- A roof that keeps drips of reagent off the main circuit board of a laboratory analyzer.
- Datum: the board's middle, x to the right, y to the rear. The board is 96 x 160.
- It rests on four posts with M3 threads, 30 above the board, at (±43, -8) and (±43, 56).
- Leads come in under the front edge and stand up to 27 high.
- Metal parts stand 52 to the left and right of the middle, and the rear panel 83 behind it. One bracket stands nearer, 50 to the left: it runs from 61 to 97 in front of the middle and rises 31 above the board. The front is free.
- Load: its own weight and drips.
- The board is fed with 24 V through a 7 A fuse, so the cover must not feed a fire, and a loose one must not short the board.
- 400 a year.

A fault on the board must neither spread through the cover nor be caused by it. That rules out bare metal and ordinary plastic, and leads to 2 mm ABS of grade V0. It is a flat sheet cut on a router, with no mould and no bend. A laser would melt the edges of ABS and give off poisonous fumes.

At 99 x 166 it covers the board with 1.5 to spare at each side and stays 2.5 off the metal parts, but only 0.5 off the bracket at the front left. At the front it reaches 6 past the board, so drips fall clear of the sockets there. The rear edge is level with the board.

The foremost posts stand near the middle, so the front 78 mm hang free. Under its own weight 2 mm sheet sags less than 0.2 there, and no front post is needed among the leads. The 3.4 holes leave the screws 0.2 of play each way. The cover is pushed to the right before they are tightened, which widens the gap at the bracket to 0.7.

The part in FreeCAD (millimetres):

```python
"""Board cover. A roof over the whole main board, against drips. It goes on when all leads are plugged in. x and y count from the board's middle; z = 0 is the cover's underside, on the posts."""

import FreeCAD as App
import Part
from FreeCAD import Vector

SHEET = 2
MAIN_HOLES = [(x, y) for x in (-43, 43) for y in (-75, -8, 56)]
BOARD_COVER = (99, -86, 80)
CLEAR = {2.5: 2.9, 3: 3.4, 4: 4.5, 5: 5.5}


def slab(x0, x1, y0, y1, z0, z1, r):
    box = Part.makeBox(x1 - x0, y1 - y0, z1 - z0, Vector(x0, y0, z0))
    corners = [e for e in box.Edges if e.BoundBox.ZLength > (z1 - z0) / 2]
    return box.makeFillet(r, corners)


def pierce(shape, points, d, t=30):
    """Holes through a piece that lies on z = 0."""
    return shape.cut([Part.makeCylinder(d / 2, t, Vector(x, y, 0)) for x, y in points])


COVER_HOLES = [(x, y) for x, y in MAIN_HOLES if y > -10]

width, front, rear = BOARD_COVER
cover = slab(-width / 2, width / 2, front, rear, 0, SHEET, 3)
cover = pierce(cover, COVER_HOLES, CLEAR[3])

result = cover
Part.show(result)
```
